Please design the small dial that picks one of seven time ranges. Depths are in mm behind the front plate's face, on the dial's axis; angles are seen from the front.

The plate is 1.6 thick with a 3.7 bore. A slot 1.9 wide opens to the left of it, out to radius 2.95, for entry. You drive a trimmer's rotor: top at 3.1, bore 2.0 and 3.0 deep, with a flat 0.5 from the axis on the side of the chosen mark.

Range marks lie at radius 3.7, 38° apart, 114° each way from the top. A fixed rib on the left, at depths 1.7 to 2.8 and radius 1.9 to 2.8, must stop you at both end marks. The trimmer may take none of a forced 0.1 N m.

Next dials are 8.7 away, with pointers of radius 4.4. A closed cover leaves 4.9 above the plate. Live parts lie behind. -20 to +60 °C; two per product, 400,000 a year.

A lug has to pass the slot and then do two jobs: hold the dial behind the plate, and meet the rib. It is 1.6 mm wide, 1.2 mm thick and reaches radius 2.8. It points right when the pointer is up, so it meets the rib after 114° either way and never comes round to the slot.

At 0.1 N m it presses with 0.1 / 0.00235 = 43 N on about 1 mm². Glass-filled PA6 carries that, and the plastic insulates the user from the rotor. The head is moulded along the axis. The gap between head and lug is an undercut, so two slides shape everything below the head: they meet on the plane through the axis and the middle of the lug, and draw out square to it.

The spindle is 1.9 mm across with a flat, 0.05 mm under the bore all round, and enters the rotor by 2.4 mm.

The head is 6.3 mm wide and only 1.3 mm high. Its pointer ends at radius 3.9, on the range marks and clear of the next dial. A cross slot 0.7 mm deep takes a screwdriver.

The model, in FreeCAD:

```python
"""Range selector."""

import math

import FreeCAD as App
import Part
from FreeCAD import Vector

PLAY = 0.1
EDGE_R = 0.4
PLATE_T = 1.6
DIAL_D = 6.3
SELECTOR_H = 1.3
SELECTOR_POINT = 3.9
STEM_D, LUG_R, LUG_W, LUG_T, DRIVE_D, DRIVE_FLAT, DRIVE_L = 3.4, 2.8, 1.6, 1.2, 2, 0.5, 2.6


def prism(points, start, end):
    """A list of corners, extruded between two levels."""
    corners = [Vector(x, y, start) for x, y in points]
    face = Part.Face(Part.makePolygon(corners + corners[:1]))
    return face.extrude(Vector(0, 0, end - start))


def drive(start, end, play=0):
    r = DRIVE_D / 2 - play
    y = DRIVE_FLAT - play
    x = math.sqrt(r**2 - y**2)
    left, right = Vector(-x, y, start), Vector(x, y, start)
    arc = Part.Arc(left, Vector(0, -r, start), right).toShape()
    flat = Part.LineSegment(right, left).toShape()
    return Part.Face(Part.Wire([arc, flat])).extrude(Vector(0, 0, end - start))


height = SELECTOR_H
point = SELECTOR_POINT

end = -PLATE_T - PLAY - LUG_T
top = PLAY + height

dial = Part.makeCone(DIAL_D / 2, DIAL_D / 2 - height * math.tan(math.radians(2)), height, Vector(0, 0, PLAY))
dial = dial.makeFillet(EDGE_R, [e for e in dial.Edges if e.CenterOfMass.z > top - 0.01])
pointer = prism([(1.5, 2.2), (0.15, point), (-0.15, point), (-1.5, 2.2)], PLAY, PLAY + min(height - EDGE_R, 1.2))

depth = min(height - 0.6, 2.4)
slot_x = Part.makeBox(4.4, 1, depth, Vector(-2.2, -0.5, top - depth))
slot_y = Part.makeBox(1, 4.4, depth, Vector(-0.5, -2.2, top - depth))
selector = dial.fuse(pointer).cut(slot_x.fuse(slot_y).removeSplitter())

stem = Part.makeCylinder(STEM_D / 2, PLAY - end, Vector(0, 0, end))
lug = Part.makeBox(LUG_R, LUG_W, LUG_T, Vector(0, -LUG_W / 2, end))
tip = drive(end, end - DRIVE_L, PLAY / 2)
tip = tip.makeChamfer(0.3, [e for e in tip.Edges if e.CenterOfMass.z < end - DRIVE_L + 0.01])

result = selector.multiFuse([stem, lug, tip]).removeSplitter()
Part.show(result)
```
